Inside a servo motor, three phase leads rise from a wiring board beside a brake armature spinning at up to 4,700 rpm, and this guard keeps them apart; 12,000 are needed a year. From the board's upper face and the motor's axis, the armature is 66 mm across and lies 7.7 to 11.2 mm up, the brake's fixed body of the same diameter starts at 11.4 mm, and the 1.9 mm leads stand 38.6 mm out at -30, -9 and +30 degrees from the guard's middle. The board is 84 mm across and 1.6 mm thick, the housing bore is 88 mm, resin is poured 2.4 mm deep over the board afterwards, and the space runs at over 100 °C.

Between the armature's edge at 33 mm and the leads' inner side at 37.6 mm there are under 5 mm, so the guard is a thin curved wall: 1.1 mm thick at its foot, its inner face 34 mm out. That leaves 1 mm to the armature.

It spans 78 degrees, 9 more than the outer leads at each end. At 13 mm high it passes the armature and overlaps the fixed brake body by 1.6 mm, so a lead can't slip over the top into the moving part.

Screws would take board area from the tracks. Instead, a rib at each end runs outward over the board, and its toe reaches down past the rim, which places the guard while the resin is poured. The resin then holds its foot. PPS with 40 % glass stands the heat. Wall and ribs have 0.6 degrees of draft, and the mould parts at the foot.

The part in CadQuery (millimetres):

```python
"""Lead guard. It stands on the board; the toes of its two ribs reach over the board's rim."""

import math
import cadquery as cq

BOARD_D = 84
BOARD_T = 1.6
GUARD_R = 34
GUARD_WALL = 1.1
GUARD_H = 13
GUARD_SPAN = 78


def lean(depth, angle):
    return depth * math.tan(math.radians(angle))


rim, draft = BOARD_D / 2 + 0.15, lean(GUARD_H, 0.6)
wall = (
    cq.Workplane("XZ")
    .polyline([(GUARD_R, 0), (GUARD_R + GUARD_WALL, 0), (GUARD_R + GUARD_WALL - draft, GUARD_H), (GUARD_R + draft, GUARD_H)])
    .close()
    .revolve(GUARD_SPAN, (0, 0, 0), (0, 1, 0))
    .rotate((0, 0, 0), (0, 0, 1), -GUARD_SPAN / 2)
)
ribs = (
    cq.Workplane("XY")
    .polarArray(GUARD_R - 0.1, -GUARD_SPAN / 2, GUARD_SPAN, 2)
    .rect(rim + 1.3 - GUARD_R, GUARD_WALL + 0.3, centered=(False, True))
    .extrude(GUARD_H - 0.2, taper=0.6)
)
toes = (
    cq.Workplane("XY")
    .polarArray(rim, -GUARD_SPAN / 2, GUARD_SPAN, 2)
    .rect(1.2, GUARD_WALL + 0.3, centered=(False, True))
    .extrude(-BOARD_T)
)
guard = wall.union(ribs).union(toes)

result = guard
```
